Joins two fire hoses into one pipe at the rear of a water-cannon robot. Datum: the centre of its joint face to the pipe; distances run rearwards.

- Pipe side: flat 164 mm flange, bore 108, with six M8 screws on a 142 mm circle. They come through from the pipe's side and reach 16 mm past the joint face.
- Hose side: two mouths, 138.4 mm back and 58.7 mm to each side, level, pointing 28° outwards. Each takes an M72 × 2 spigot 20 mm long with a 5 mm gasket behind it (squeezed to 4), and a check valve of 66 mm diameter that reaches 38 mm deep. Its flaps, cut from a 60 mm disc, swing open to 58 mm deep.
- A cover panel 22 mm back has a slot 124 mm wide for it.
- 80 L/s in all; 16 bar; hose pull of 1.5 kN.
- Outdoors, wet, knocked about.
- 100 a year.

Two passages that merge inside one body call for a core, and 100 a year suits a sand casting. I choose A356, which casts pressure-tight and is painted against the weather.

The trunk has a 100 mm bore and 8 mm walls, so 16 bar stresses it by 1.6 × 100 / 16 = 10 MPa. Outside it measures 116 mm, which leaves 4 mm on each side in the slot. The legs have 62 mm bores and carry 40 L/s each at 13 m/s.

The legs are 90 mm outside and grow to 98 mm collars over the last 28 mm. That leaves over 12 mm of metal round the thread's relief and 12 mm round the check valve. The sockets are bored and threaded after casting, so valve, gasket and spigot share one axis.

The flange is 16 mm thick and tapped right through, so the M8 screws engage over 16 mm, twice their diameter.

The model, in FreeCAD:

```python
"""Inlet branch. The origin is where the legs' axes cross, 28 mm behind the joint face; x runs forward to the pipe, z up."""

import math
import FreeCAD as App
import Part
from FreeCAD import Vector


def polar(radius, angle):
    return radius * math.cos(math.radians(angle)), radius * math.sin(math.radians(angle))


def circle_of(diameter, count):
    return [polar(diameter / 2, 360 * k / count) for k in range(count)]


FLANGE_GASKET = 2
SADDLE_X = -40
INLET_FLANGE_D, INLET_FLANGE, INLET_SCREWS = 164, 16, circle_of(142, 6)
FORK_X, LEG_ANGLE, LEG_LENGTH, TRUNK_D, TRUNK_BORE, LEG_D, LEG_BORE = -70, 28, 125, 116, 100, 90, 62
LEG_COLLAR_D, LEG_COLLAR = 98, 28
WATER_THREAD = 72
WATER_THREAD_LENGTH = 20
CHECK_D = 66
CHECK_END = -38


def frame(x_dir, z_dir):
    """A placement at the origin with its x and z axes along the given directions."""
    return App.Placement(Vector(0, 0, 0), App.Rotation(x_dir, z_dir.cross(x_dir), z_dir, "ZXY"))


def offset(at, distance):
    return at * App.Placement(Vector(0, 0, distance), App.Rotation())


def turned(corners, at):
    """Revolves a half section of corners (diameter, z) or (diameter, z, chamfer) about the z axis of at."""
    spots, points = [Vector(c[0] / 2, 0, c[1]) for c in corners], []
    for k, (corner, spot) in enumerate(zip(corners, spots)):
        if len(corner) > 2:
            for other in (spots[k - 1], spots[(k + 1) % len(spots)]):
                points.append(spot + (other - spot).normalize() * corner[2])
        else:
            points.append(spot)
    section = Part.Face(Part.makePolygon(points + points[:1]))
    solid = section.revolve(Vector(0, 0, 0), Vector(0, 0, 1), 360)
    return solid.transformed(at.toMatrix())


def drilled(at, points, diameter, depth):
    """Plain holes that go into the face at the given placement."""
    return [
        Part.makeCylinder(diameter / 2, depth, Vector(x, y, -depth)).transformed(at.toMatrix())
        for x, y in points
    ]


BRANCH_FACE = SADDLE_X - FLANGE_GASKET - FORK_X
TRUNK = frame(Vector(0, 1, 0), Vector(1, 0, 0))
LEGS = [frame(Vector(0, 0, 1), Vector(*polar(1, 180 - side * LEG_ANGLE), 0)) for side in (-1, 1)]


def water_socket(face):
    """The female M72 x 2 that joins the waterway's pieces, with its relief."""
    deep, relief = WATER_THREAD_LENGTH, WATER_THREAD + 0.6
    return turned([(0, 0), (WATER_THREAD, 0), (WATER_THREAD, 1 - deep), (relief, 1 - deep), (relief, -deep - 4), (0, -deep - 4)], face)


def valve_socket(face):
    return [water_socket(face)] + drilled(face, [(0, 0)], CHECK_D, -CHECK_END)


def branch_body():
    back = BRANCH_FACE - INLET_FLANGE
    flange = [(TRUNK_D, back - 3, 3), (INLET_FLANGE_D, back, 2), (INLET_FLANGE_D, BRANCH_FACE), (0, BRANCH_FACE)]
    trunk = turned([(0, -52), (60, -50), (TRUNK_D, -34, 8), *flange], TRUNK)
    legs = []
    for leg in LEGS:
        collar = [(LEG_D, LEG_LENGTH - LEG_COLLAR - 3), (LEG_COLLAR_D, LEG_LENGTH - LEG_COLLAR), (LEG_COLLAR_D, LEG_LENGTH)]
        legs.append(turned([(0, 4), (LEG_D - 12, 4), (LEG_D, 34), *collar, (0, LEG_LENGTH)], leg))
    return trunk.multiFuse(legs).removeSplitter()


def branch_waterway():
    bores = [turned([(0, -40), (50, -38), (TRUNK_BORE, -24, 6), (TRUNK_BORE, BRANCH_FACE), (0, BRANCH_FACE)], TRUNK)]
    for leg in LEGS:
        bores += drilled(offset(leg, LEG_LENGTH), [(0, 0)], LEG_BORE, LEG_LENGTH - 6)
    return bores


def make_inlet_branch():
    branch = branch_body()
    cutters = branch_waterway()
    for leg in LEGS:
        cutters += valve_socket(offset(leg, LEG_LENGTH))
    cutters += drilled(offset(TRUNK, BRANCH_FACE), INLET_SCREWS, 8, INLET_FLANGE + 3)
    for cutter in cutters:
        branch = branch.cut(cutter)
    return branch.removeSplitter()


result = make_inlet_branch()
Part.show(result)
```
